Behind the last road wheel of an underwater crawler, two arms hold the track's idler. This part crosses the frame's side beam and carries both of them, and the rear bracket of the track guard too. Distances are sideways from the track's middle.

- Side beam: from 20 inboard to 20 outboard. Its top is 21 above this part's axis.
- Idler arms: 10 mm plates, centred 47 to each side and welded on.
- Guard bracket: a flat plate with its inner face 73 outboard, welded to the end.
- When a stone is caught, each arm is pushed forward with 4340 N, 64 mm below this part's axis.
- It must drain, and it is painted after welding. 240 a year.

Each idler arm twists this part and bends it, and both are worst at the beam's face. The twist is 4340 N × 64 mm = 278 N m. The bending is 4340 N × 27 mm = 117 N m.

A round tube suits torsion, and passes through a drilled hole in the beam. In 28 x 4 tube I find 87 MPa of shear and 73 MPa of bending, about 168 MPa combined, against 355 for S355. A 2 mm wall would bring that to 270, before the ground's load on the idler is added.

At 28 mm outside, 7 mm of beam is left above the hole.

The tube is sawn square at 128 mm. It stands 3 mm past the inboard arm, which gives the weld a ledge, and ends flush against the guard's bracket. The inboard end stays open and lets the water out.

The model, in CadQuery:

```python
"""Cross tube. Goes through the side beam; carries the two idler arms and the rear stay, which is the guard's bracket.
Drawn from its inboard end, 55 inboard of the track's middle; z runs outboard."""

import cadquery as cq

TRACK_O = 195  # middle of the track; like COVER_O, measured outboard from the axis that the track unit swings about
PLATE = 8  # here, from the inboard arm's middle to the tube's end
SHEET = 4  # thickness of the guard's bracket
COVER_O = 272
CROSS_TUBE = (28, 4)
TENSION_O = 47
STAY_O = COVER_O - SHEET

CROSS_O = TRACK_O - TENSION_O - PLATE  # the cross tube's inboard end

d, wall = CROSS_TUBE

result = cq.Workplane("XY").circle(d / 2).circle(d / 2 - wall).extrude(STAY_O - CROSS_O)
```
